Behind the steel front panel of a benchtop vacuum oven, a heat barrier must close the 2 mm gap round the chamber's rim, which reaches about 210 °C; 400 are needed a year. Measured from the centre of the rim (334 mm square, 16 mm corner radii), the panel's flanges stand 223.8 mm to each side and 218.8 mm above, with 3 mm inside bend radii, nuts below reach up to 199 mm under the centre, and 12 mm of depth is free. The barrier goes on from the front over four lugs, 30 mm high, centred 90 mm up and down and reaching 199 mm out on both sides, and lies flat round 11 mm nut flanges at 197 mm to the hinge side, 150 and 172 mm up, and at 193 mm to the latch side, 24 mm down.

The barrier has to fit closely round a hot rim, yet pass over lugs and nuts on its way in. Ceramic fibre board stands 210 °C and keeps its shape as a narrow frame, and a water jet cuts the whole outline from 12 mm board and a router mills four pockets, so 400 a year need no tool of their own. The router needs dust extraction, as the fibre's dust harms the lungs.

The opening is 335 mm square, which leaves 0.5 mm round the rim and covers the panel's 2 mm gap, also at the four lugs. Outside, the frame is 441.6 x 411.8 mm. It stops 3 mm short of the side and top flanges, so it lies flat on the panel and does not ride up on the bend radii.

Four pockets in the rear face, 38 mm high, open into the middle and run 201 mm out from the centre. Without them the frame could not pass the lugs. Cut right through, they would leave the gap open over 4 x 38 = 152 mm of its 1.3 m. So they are only 9 mm deep, and leave a 3 mm web that fills the space between lug and panel and covers the gap. A 20 mm hole in each web takes the lug's 16 mm spacer with 2 mm to spare all round. The spacer's near edge is 180 mm out, so 178 - 167.5 = 10.5 mm of web remains between hole and opening. The webs are the frame's weak spot until the panel backs them, so it is not to be lifted by them. The chamber's designer is asked to weld the lugs only on the rim's rear face: a bead in the corner in front of a lug would hold the web off. Three 12 mm holes clear the nut flanges and let the bolt ends through.

The part in build123d (millimetres):

```python
"""Front insulation. The origin lies on the panel's rear face, 300 below the rim's centre; the frame's x points to the hinge side, y up, z to the rear."""

from build123d import *

UP = (0, 0, 1)
DOWN = (0, 0, -1)
REAR = (1, 0, 0)
BOTH = (-1, 1)
WIDTH = 458
HEIGHT = 504
FOOT_H = 20
SKIN = 1.2
PANEL_T = 3
PLAY = 1
SIDE, TOP = WIDTH / 2, FOOT_H + HEIGHT
INNER = SIDE - SKIN - PLAY
AXIS = 300
RIM_X = 36
RIM_T = 11
RIM_HALF = 167
SHELL_X = RIM_X + RIM_T
SPACER_H = 3
LUG_Y = 188
LUG_Z = 90
LUG_W = 30
PANEL_X = SHELL_X - SPACER_H - PANEL_T
WOOL_X = (56, 548)
WOOL_FRONT = WOOL_X[0] - PANEL_X - PANEL_T
DOOR_Z = 186
PIVOT_X = 13
PIVOT_Y = 194
HINGE_T = 5
FOOT_BOLTS = (27, 49)
BUSH_FLANGE = 2
LATCH_Y = -188
KEEPER_OUT = 5
KEEPER_DOWN = 24
CONTROL_TOP = 90


def at(x, y, z, axis=UP):
    """A place whose z points along axis; its x is the product's x, or y if the axis lies along x."""
    return Plane((x, y, z), (0, axis[0], 0) if axis[0] else (1, 0, 0), axis).location


LUGS = [at(PANEL_X + PANEL_T, s * LUG_Y, AXIS + k * LUG_Z, REAR) * Rot(0, 0, 90 - 90 * s) for s in BOTH for k in BOTH]
ARM = DOOR_Z + HINGE_T + BUSH_FLANGE
BUSHES = [at(PIVOT_X, PIVOT_Y, AXIS - ARM), at(PIVOT_X, PIVOT_Y, AXIS + ARM + 1, DOWN)]
BRACKETS = [BUSHES[0], at(PIVOT_X, PIVOT_Y, AXIS + ARM + 1 + HINGE_T)]
BRACKET_HOLES = [at(PANEL_X - PIVOT_X, 3, -z, REAR) for z in FOOT_BOLTS]
BRACKET_NUTS = [b * h for b in BRACKETS for h in BRACKET_HOLES]
KEEPER = at(PANEL_X, LATCH_Y - KEEPER_OUT, AXIS - KEEPER_DOWN, REAR)

low, high = CONTROL_TOP + 14, TOP - SKIN - PLAY - 2 * PANEL_T
spots = lambda places: [(p.position.Y, p.position.Z) for p in places]
with BuildPart() as frame:
    with BuildSketch():
        with Locations((0, (low + high) / 2)):
            Rectangle(2 * INNER - 4 * PANEL_T, high - low)
        with Locations((0, AXIS)):
            RectangleRounded(2 * RIM_HALF + 1, 2 * RIM_HALF + 1, 16, mode=Mode.SUBTRACT)
        with Locations(*spots(LUGS)):
            Circle(10, mode=Mode.SUBTRACT)  # round the lugs' spacers
        with Locations(*spots(BRACKET_NUTS[2:] + [KEEPER])):
            Circle(6, mode=Mode.SUBTRACT)
    extrude(amount=WOOL_FRONT)
    with BuildSketch(Plane.XY.offset(SPACER_H)):
        with Locations(*spots(p * Pos(-9, 0) for p in LUGS)):
            RectangleRounded(44, LUG_W + 8, 3)
    extrude(amount=WOOL_FRONT - SPACER_H, mode=Mode.SUBTRACT)  # pockets for the lugs; the web in front of them covers the panel's gap

result = frame.part
```
